This part passes the ram's upward reaction into the head of a 10 t bench press: 98 kN, or 103 kN at the relief setting.

Take the ram's axis and the underside of the head as datums. Two welded steel beams run left to right, one on each side of the axis. Their undersides are solid from 35 to 60 mm from it. Between them, a lock nut sits 15 mm above the underside. The ram passes through vertically, with an M64x2 outside thread that starts 45 mm below the underside. A round nut on it, 86 mm across and 25 mm tall, pushes up on your part.

Spread the load over at least 140 mm of the beams' length. The uprights leave 170 mm free on each side of the axis. We need 2,000 a year.

The nut pushes near the middle while the beams resist at the sides, so the part works as a short, wide plate in bending. I laser-cut it from S355 and weld it under the beams.

It is 160 mm long, which spreads the load along the beams, and 134 mm wide. That leaves a 7 mm ledge outside each beam for a fillet weld. The 65 mm hole clears the M64 thread.

The hole leaves only 95 mm of the length at the centre. There the moment is 49 kN x 24 mm. A plate 15 mm thick would carry about 330 MPa, close to the 355 MPa yield. So the middle is 25 mm thick and the edges are rebated to 15 mm, which brings the stress down to about 120 MPa. The thick part is 69 mm wide and enters the 70 mm gap between the beams. It rises 10 mm, so it stays 5 mm below the lock nut.

The model, in CadQuery:

```python
"""Ram plate. Its origin is on the ram's axis, at the plate's own underside; the underside of the head is at z = 15."""

import cadquery as cq

FRAME_D = 100
CHORD = 15
RAM_PLATE_L, RAM_PLATE_W, RAM_PLATE_T, RAM_PLATE_HOLE = 160, 134, 15, 65
RAM_SEAT_W, RAM_SEAT_H = FRAME_D - 2 * CHORD - 1, 10  # the plate is thicker between the beams
UP = (True, True, False)

plate = (
    cq.Workplane("XY")
    .box(RAM_PLATE_L, RAM_PLATE_W, RAM_PLATE_T, centered=UP)
    .union(cq.Workplane("XY").box(RAM_PLATE_L, RAM_SEAT_W, RAM_PLATE_T + RAM_SEAT_H, centered=UP))
    .faces(">Z")
    .workplane()
    .hole(RAM_PLATE_HOLE)
)

result = plate
```
